- Background: a magnet rotor turns at up to 6,000 rpm and has to be balanced at both ends. Its magnets and core offer no metal that may be drilled away, so a separate part at each end has to.
- Shaft seat: 17.05 mm. The part is pressed on against the end of the core. At one end it also meets a 19 mm collar, 1.5 mm from the core.
- Magnets: ten, glued round the core, 37.4 mm across. The part must stop them from creeping along the axis, and must not draw off their flux.
- A resin-bound tape is wound over the magnets to 38 mm.
- The stator's bore round it all is 39 mm.
- Quantity: 6,000 a year.

Steel would short the magnets' flux at their ends, so the ring is brass. C360 is also heavy and drills cleanly: a flat-bottomed 3 mm hole, 1 mm deep and 14 mm from the axis, shifts the balance by about 0.8 g mm and leaves 0.5 mm of brass over the core. It takes a flat-ended cutter: a common drill's point is 0.9 mm long, and would go through the ring before the hole was 1 mm deep at its full width. Stopped with its tip at 1 mm, such a drill shifts only about 0.3 g mm.

The outside is 37.4 mm, level with the magnets. It covers their whole end face, yet doesn't stand in the way of the tape, and it clears the stator by 0.8 mm. The thickness is 1.5 mm, the space between core and collar.

A 17 mm bore gives 0.05 mm of interference on the shaft, so the ring needs no other fixing. The outer face has its edges broken by 0.3 mm; the face toward the magnets stays sharp and flat, so that it backs them to the rim.

With two diameters and two faces it is a plain bar job: turned and parted in one chucking.

The part in build123d (millimetres):

```python
"""Balance ring."""

from build123d import *

BREAK = 0.3  # broken edges
ROTOR_D = 38
BAND_T = 0.3
CORE_BORE = 17
BALANCE_T = 1.5


def half_section(rows):
    """The sketch of a turned outline, in the XZ plane."""
    with BuildSketch() as section:
        Polygon(*[(row[0] / 2, row[1]) for row in rows], align=None)
        for d, z, edge in (row for row in rows if len(row) == 3):
            corner = section.vertices().sort_by_distance((d / 2, z, 0))[0]
            if edge > 0:
                chamfer(corner, edge)
            else:
                fillet(corner, -edge)
    return Plane.XZ * section.sketch


BALANCE_OUTSIDE = [(ROTOR_D - 2 * BAND_T, 0), (ROTOR_D - 2 * BAND_T, BALANCE_T, BREAK)]
BALANCE_INSIDE = [(CORE_BORE, BALANCE_T, BREAK), (CORE_BORE, 0)]

with BuildPart() as ring:
    revolve(half_section(BALANCE_OUTSIDE + BALANCE_INSIDE), Axis.Z)

result = ring.part
```
